A plasma jet of about 4 kg is built from three blocks stacked along its axis, and one backbone must join them and carry them on a robot's bracket. Heights run from the lower of two 5 mm dowels in the bracket; the upper is 48 mm above it, on the same centreline. The bracket's two M8 screws come through at 10 mm, 12 mm to each side. The blocks' flush backs have M5 threads at −3 and 30 mm, 21 mm to each side, and at 106 mm, 14 mm to each side. The bracket lies flat over the lower ones. A 4.5 mm hole in the lowest block's back, at −15 mm and 23.5 mm to one side, leads a key to a sensor's set screw and must stay open. A sheet cover 1 mm thick wraps the upper part, 60 mm wide outside, with M3 screws at 47 and 106 mm on both sides. Twenty a year.

The blocks and the bracket meet this part on two parallel faces, so a length of 6061-T6 flat bar does it: 12 mm thick, 58 mm wide and 124 mm long. The width leaves 1 mm on each side for the cover. Such bar comes 60 mm wide, so I mill 1 mm off each edge. The lower end, at −12 mm, stops 0.75 mm short of the hole for the sensor's set screw.

The bracket covers four of the six M5 screws, so their heads must vanish. I sink all six by 5.5 mm, which leaves 6.5 mm of metal under the heads, and an M5 × 16 then reaches 9.5 mm into the blocks. The M8 threads use the full 12 mm.

Two dowels in two round holes would demand an exact spacing. I ream one hole for the lower dowel and make the upper a slot, 5 mm wide and 7 mm long, pointing along the line between them. The slot fixes the angle and forgives 1 mm either way in distance. The cover's M3 threads go into the plate's edges, in the middle of its thickness. Sawing, milling the two edges, drilling, tapping, reaming and one slot give it its form.

The part in FreeCAD (millimetres):

```python
"""Jet plate.

Heights here run from the nozzle's tip: the lower dowel, the brief's zero, is at z = 172.
The jet's axis is x = y = 0; the blocks' backs lie at x = -30 and the bracket at x = -42.
"""

import FreeCAD as App
import Part
from FreeCAD import Vector

DOWEL_FLOAT = 1
JET_R = 30
JET_PLATE_T = 12
JET_TOP = 283
JET_LID_T = 10
JET_COVER_T = 1
JET_PLATE_Z, JET_MOUNT, JET_PLATE_SCREWS = 160, (12, 182), [(y, z) for y in (-21, 21) for z in (169, 202)]
JET_COVER_SCREWS = [(-36, z) for z in (219, 278)]
JET_DOWEL, JET_DOWEL_Z = (5, 16), (172, 220)
COVER_THREAD = 6.5
COARSE = {3: 0.5, 4: 0.7, 5: 0.8, 6: 1, 8: 1.25, 10: 1.5, 12: 1.75, 20: 1.5, 32: 1.5}
CLEAR = {3: 3.4, 4: 4.5, 5: 5.5, 6: 6.6, 8: 9, 10: 11}
COUNTERBORE = {3: 6.2, 4: 8.2, 5: 9.8, 6: 11, 8: 14.5, 10: 17}


def drill(part, points, direction, d, depth):
    return part.cut([Part.makeCylinder(d / 2, depth, p, direction) for p in points])


def tap(part, points, direction, m, depth):
    """A blind thread, drilled three pitches deeper."""
    part = drill(part, points, direction, m, depth)
    return drill(part, points, direction, round(m - COARSE[m], 1), depth + 3 * COARSE[m])


def counterbore(part, points, direction, m, head, depth):
    part = drill(part, points, direction, COUNTERBORE[m], head)
    return drill(part, points, direction, CLEAR[m], depth)


def dowel_slot(at, d, depth):
    """As wide as the dowel, H7: it clocks the piece and leaves the dowels' distance free."""
    r = d / 2
    a = at + Vector(0, -r, -DOWEL_FLOAT)
    b = at + Vector(0, r, -DOWEL_FLOAT)
    c = at + Vector(0, r, DOWEL_FLOAT)
    e = at + Vector(0, -r, DOWEL_FLOAT)
    wire = Part.Wire([
        Part.Arc(a, at + Vector(0, 0, -DOWEL_FLOAT - r), b).toShape(),
        Part.LineSegment(b, c).toShape(),
        Part.Arc(c, at + Vector(0, 0, DOWEL_FLOAT + r), e).toShape(),
        Part.LineSegment(e, a).toShape(),
    ])
    return Part.Face(wire).extrude(Vector(depth, 0, 0))


JET_LID_SCREWS = [(y, JET_TOP - JET_LID_T / 2) for y in (-14, 14)]

outer, wide = -JET_R - JET_PLATE_T, JET_R - JET_COVER_T
inward = Vector(1, 0, 0)

plate = Part.makeBox(JET_PLATE_T, 2 * wide, JET_TOP + 1 - JET_PLATE_Z, Vector(outer, -wide, JET_PLATE_Z))
screws = [Vector(outer, y, z) for y, z in JET_PLATE_SCREWS + JET_LID_SCREWS]
plate = counterbore(plate, screws, inward, 5, 5.5, JET_PLATE_T)
plate = drill(plate, [Vector(outer, s * JET_MOUNT[0], JET_MOUNT[1]) for s in (-1, 1)], inward, 8, JET_PLATE_T)
plate = drill(plate, [Vector(outer, 0, JET_DOWEL_Z[0])], inward, JET_DOWEL[0], JET_PLATE_T)
plate = plate.cut(dowel_slot(Vector(outer, 0, JET_DOWEL_Z[1]), JET_DOWEL[0], JET_PLATE_T))
for s in (-1, 1):
    plate = tap(plate, [Vector(x, s * wide, z) for x, z in JET_COVER_SCREWS], Vector(0, -s, 0), 3, COVER_THREAD)

result = plate
Part.show(result)
```
